A micro servo turns the sensor head of a small indoor robot car. This part holds the servo on two supports. The datum is the servo's output axis at the level of the support tops, with y to the rear; sizes are in mm.

- Supports: M3 threads at (±14, -9), 4.7 across flats.
- Servo: case 12.2 wide and 22.8 long, centred at y = -5.3. Its two ears have M2 holes 27.8 apart along y, and their top faces lie at the datum level. The case rises 4.3 above that.
- The head's arm sweeps 90 degrees to each side of straight ahead, 11 above the datum.
- A display begins at y = 16.5, and the head's lead drops in front of it.
- The servo stalls at 0.15 N m; the head weighs about 15 g.
- 2,000 a year are needed.

Stalled, the servo loads the two supports with 0.15 / 0.028 = 5.4 N each, so a small flat plate is enough. I cut it from 3 mm acrylic on the laser. It lies on the supports with the servo's ears screwed up against its underside, and the case shows 1.3 mm above it.

The opening is 12.7 x 23.2 mm, which leaves 0.25 mm at each side of the case and 0.2 mm at each end. Around it the plate is 21 mm wide and 34 mm long, so each long side is a 4.15 mm strip. The rear edge stops at y = 11.7 and leaves 4.8 mm for the lead in front of the display.

Two rounded lugs, 6.6 mm wide, reach out to the supports. The thinnest place is the 1.2 mm between each ear hole and the opening. The ear screws there must only be snug.

The part in OpenSCAD (millimetres):

```openscad
// Servo plate.

$fn = 96;

M3_HOLE = 3.2;
M2_HOLE = 2.2;
DECK_T = 3;
SERVO_L = 22.8;
SERVO_W = 12.2;
EAR_PITCH = 27.8;
SERVO_MID = -5.3;
EAR_HOLES = [for (k = [-1, 1]) [0, SERVO_MID + k * EAR_PITCH / 2]];
PLATE_W = 21;
PLATE_FRONT = -22.3;
PLATE_REAR = 11.7;
PLATE_LUG = 3.3;
PLATE_FEET = [[-14, -9], [14, -9]];
CORNER_R = 1;

module outline() {
    translate([0, SERVO_MID])
        offset(r = CORNER_R)
            square([PLATE_W - 2 * CORNER_R,
                    PLATE_REAR - PLATE_FRONT - 2 * CORNER_R], center = true);
    hull()
        for (p = PLATE_FEET)
            translate(p) circle(r = PLATE_LUG);
}

linear_extrude(height = DECK_T)
    difference() {
        outline();
        translate([0, SERVO_MID])
            square([SERVO_W + 0.5, SERVO_L + 0.4], center = true);
        for (p = PLATE_FEET)
            translate(p) circle(d = M3_HOLE);
        for (p = EAR_HOLES)
            translate(p) circle(d = M2_HOLE);
    }
```
